Two 40 mm cranks, one on each side of a circuit breaker, draw it into its cubicle, and this shaft turns both. It runs in 16 mm bushes in side plates whose outer faces are 336 mm apart. The cranks lie 168.5 to 174.5 mm from the middle, with 16 mm bores that have two flats 12 mm apart, parallel to the arms; cubicle plates pass close outside. Left of the middle, three hubs bored 16 mm have cross holes: a worm wheel's 6 mm at 100.5 mm, along the arms, and, seen from the right, a stop arm's 4 mm at 70.5 mm, 67.5° clockwise, and an index disc's 5 mm at 55 mm, 45° clockwise. Entering the contacts takes 1,500 N, normally shared, but one crank may get it all: 60 Nm. The rollers should stay within 1 mm of each other. Build 2,000 a year.

The worm wheel sits far to the left, so the shaft twists more toward the right crank and the breaker could enter askew. With 30 Nm to each side of a plain 15.95 mm shaft, the 201 mm difference in length gives 30,000 × 201 / (81,000 × 6,354) = 0.012 rad, or 0.5 mm at the 40 mm cranks. A solid shaft of 15.95 mm is therefore stiff enough while the load is shared. It isn't if the right crank, 272 mm from the wheel's pin, takes all 60 Nm: 60,000 × 272 / (81,000 × 6,354) = 0.032 rad puts the rollers 1.3 mm apart, 0.3 mm too far. So the shaft is 20 mm thick from 49 mm left of the middle, just past the index disc, to 162 mm right of it, just short of the bush. That leaves 60,000 / 81,000 × (61 / 6,354 + 211 / 15,708) = 0.017 rad, or 0.7 mm. The rest stays at 15.95 mm, so bushes, hubs and cranks keep their 16 mm bores. The thick part passes through the mechanism's two housing plates, 26 to 30 mm either side of the middle, and I ask their designer to open the 16.3 mm holes there to 20.5 mm.

Strength is decided where the end flats begin. If one crank takes all 60 Nm, and I count only the 11.95 mm circle inside the flats, the stress is 60,000 / 335 mm³ = 179 MPa. With cross holes nearby I choose 42CrMo4, from bar sold quenched and tempered.

The thick part is left as the 20 mm bar comes, and the ends are turned and ground to 15.95 mm. The shaft, 349 mm long, goes in from the right before the side plates are on, and the hubs thread on over its left end and are cross-pinned. The flats carry the cranks' torque, and a 3 mm hole through them at each end takes a pin that only keeps the crank on. The shaft ends flush with the cranks.

CAD program (build123d, mm):

```python
"""Cross shaft, along z from its middle: the right end is at +z, and the cranks' arms point along +x."""

import math
from build123d import *

PLAY = 0.05
CRANK_T = 10
SHEET = 3
FRAME_IN = 165
FRAME_OUT = FRAME_IN + SHEET
MODULE = 2
TORQUE_PIN_D = 6
RACK_X = -70.5
DRIVE_TEETH = 18
DRIVEN_TEETH = 24
WORM_X = RACK_X - MODULE * (DRIVE_TEETH + DRIVEN_TEETH) / 2
CROSS_D = 16
CROSS_FLATS = 12
RACK_CRANK_T = 6
RACK_CRANK_X = FRAME_OUT + 0.5
RACK_PIN_D = 3
RACK_PIN_X = RACK_CRANK_X + RACK_CRANK_T / 2
WITHDRAWN = -35
CONNECTED = 170
LIMIT_PIN_AT = -(WITHDRAWN + CONNECTED) / 2
INDEX_X = -60
BUSH_FLANGE = 2
CROSS_MIDDLE_D = 20
CROSS_MIDDLE = (INDEX_X + CRANK_T + 1, FRAME_IN - BUSH_FLANGE - 1)  # thick against twist, and 1 clear of index disc and right bush


def side(x):
    """Sketch in (y, z); it extrudes toward +x."""
    return Plane.YZ.offset(x)


def box(u0, u1, v0, v1, radius=0):
    return [(u0, v0, radius), (u1, v0, radius), (u1, v1, radius), (u0, v1, radius)]


def flipped(corners):
    return [(-c[0], *c[1:]) for c in reversed(corners)]


def outline(plane, *polygons):
    """Polygons of corners (u, v) or (u, v, radius)."""
    with BuildSketch(plane) as sketch:
        for corners in polygons:
            spots, rounds = [Vector(c[0], c[1]) for c in corners], []
            for k, (corner, spot) in enumerate(zip(corners, spots)):
                radius = corner[2] if len(corner) > 2 else 0
                back, on = (spots[k - 1] - spot).normalized(), (spots[(k + 1) % len(spots)] - spot).normalized()
                half = math.radians(back.get_angle(on)) / 2
                reach = radius / math.tan(half)
                rounds.append([spot + back * reach, spot + (back + on).normalized() * (radius / math.sin(half) - radius), spot + on * reach] if radius else [spot])
            with BuildLine():
                for k, arc in enumerate(rounds):
                    if (arc[0] - rounds[k - 1][-1]).length > 1e-6:
                        Line(rounds[k - 1][-1], arc[0])
                    if len(arc) == 3:
                        ThreePointArc(*arc)
            make_face()
    return sketch.sketch


def discs(plane, places, diameter):
    with BuildSketch(plane) as sketch:
        with Locations(*places):
            Circle(diameter / 2)
    return sketch.sketch


def cut(sketch, depth, taper=0):
    extrude(sketch, depth, taper=taper, mode=Mode.SUBTRACT)


def turned(steps, start=0, bore=0, lead=0.4):
    """Revolves steps (diameter, length) about z from start, with a lead-in at both ends."""
    corners, z = [], start
    for diameter, length in steps:
        corners += [(diameter / 2, z), (diameter / 2, z + length)]
        z += length
    (first, _), (last, _) = corners[0], corners[-1]
    if lead:
        corners = [(first - lead, start), (first, start + lead), *corners[1:-1], (last, z - lead), (last - lead, z)]
    revolve(outline(Plane.XZ, [(bore / 2, start), *corners, (bore / 2, z)]), Axis.Z)


def cross_holes(heights, diameter, angle=0):
    """Holes for cross pins, through the z axis."""
    extrude(discs(Plane.YZ.rotated((0, 0, angle)), [(0, z) for z in heights], diameter), 60, both=True, mode=Mode.SUBTRACT)


end = RACK_CRANK_X + RACK_CRANK_T
with BuildPart() as shaft:
    turned([(CROSS_D - PLAY, CROSS_MIDDLE[0] + end), (CROSS_MIDDLE_D, CROSS_MIDDLE[1] - CROSS_MIDDLE[0]), (CROSS_D - PLAY, end - CROSS_MIDDLE[1])], start=-end)
    seats = [box((CROSS_FLATS - PLAY) / 2, CROSS_D, *span) for span in ((RACK_CRANK_X, end), (-end, -RACK_CRANK_X))]
    cut(outline(side(-CROSS_D), *seats, *map(flipped, seats)), 2 * CROSS_D)
    cross_holes([-RACK_PIN_X, RACK_PIN_X], RACK_PIN_D, 90)
    cross_holes([WORM_X + 12], TORQUE_PIN_D)
    cross_holes([RACK_X], 4, LIMIT_PIN_AT)
    cross_holes([INDEX_X + CRANK_T / 2], 5, -45)

result = shaft.part
```
